- A finger presses this part to work a small tact switch under the roof of a desk device.
- Datum: middle of the switch stem's top, z up, mm.
- Switch case: 2.8 x 4.2, top at z −0.5. Stem travel 0.25. It stands on a circuit board at z −1.9.
- A silicone pad, 3 across and 2 thick, lies on the stem and must stay with this part.
- Roof opening: 6.0 x 5.0, widened to 7.0 over its front 2.4; underside at z 0.3, outer surface at z 2.4 to 3.1. Ridges beside it reach z 3.6.
- It must not fall out through the opening.
- Hard press: 30 N. The switch must not carry it all, so travel ends after 1.0.
- 9,000 a year, used indoors.

The hard press has to bypass the switch, so the cap straddles it. A tunnel 3.6 wide leaves a 1 mm foot on each side. The feet end 1.0 above the board and land there at full travel, where 30 N on 13 mm² is only 2.3 MPa.

The body is 5.6 x 4.6, 0.2 clear of the opening except at its wider front, and its top stands at z 3.7, just above the ridges. Toes reach 1 mm out at both ends of each foot. They lap the roof by 0.8 and hang 0.3 below it at rest, so the cap is captive yet free.

The pad presses into a seat 2.8 across and 0.5 deep, 0.1 tight a side. It brings the push to the middle of the stem wherever the finger lands.

ABS, moulded in two plates parted under the feet; the tunnel's sides lean 3° so that the core shuts off cleanly.

CAD program (CadQuery, mm):

```python
"""Key cap."""

import cadquery as cq

DRAFT, SHUT_OFF = 0.6, 3  # degrees: of the body's sides, and of faces where steel shuts on steel
PLAY = 0.2
CAP_W, CAP_L, CAP_TOP, CAP_R = 5.6, 4.6, 49.3, 0.5
CAP_FOOT_T, TOE_OUT, TOE_T = 1, 1, 0.9  # the toes keep a cap under the roof, and are about 0.3 clear of it at rest
KEY_PAD, KEY_PAD_SEAT, PAD_GRIP = (3, 2), 0.5, 0.1  # diameter and thickness, how deep it sits in the cap, and how tight a side
CAP_STROKE = 1  # the switch clicks at 0.5; the pad takes the rest, with 12 N at the end, where the feet land on the board
KEY_BOARD = (29, 15, 2)
KEY_BOARD_Z = 41.7
SWITCH_H = 1.9
KEY_BOARD_TOP = KEY_BOARD_Z + KEY_BOARD[2]
STEM_Z = KEY_BOARD_TOP + SWITCH_H


def cap_tunnel(length):
    """The tunnel in a key cap, through which its switch slides in."""
    foot_z, seat_z = CAP_STROKE - SWITCH_H, KEY_PAD[1] - KEY_PAD_SEAT
    return (
        cq.Workplane("XY", origin=(0, 0, foot_z))
        .rect(CAP_W - 2 * CAP_FOOT_T, length)
        .extrude(seat_z - foot_z, taper=SHUT_OFF)
    )


def make_key_cap():
    """Its origin lies on the switch's stem."""
    foot_z = CAP_STROKE - SWITCH_H
    outline = cq.Sketch().rect(CAP_W, CAP_L).vertices().fillet(CAP_R + PLAY)
    cap = (
        cq.Workplane("XY", origin=(0, 0, foot_z + TOE_T))
        .placeSketch(outline)
        .extrude(CAP_TOP - STEM_Z - foot_z - TOE_T, taper=DRAFT)
        .faces(">Z")
        .edges()
        .fillet(CAP_R)
    )

    # A tunnel for the switch leaves a foot on each side, with a toe at either end; the pad sits in the tunnel's roof
    toes = cq.Workplane("XY", origin=(0, 0, foot_z)).box(
        CAP_W, CAP_L + 2 * TOE_OUT, TOE_T, centered=(True, True, False)
    )
    pad_seat = (
        cq.Workplane("XY", origin=(0, 0, KEY_PAD[1] - KEY_PAD_SEAT))
        .circle(KEY_PAD[0] / 2 - PAD_GRIP)
        .extrude(KEY_PAD_SEAT)
    )
    return cap.union(toes).cut(cap_tunnel(2 * CAP_L)).cut(pad_seat)


result = make_key_cap()
```
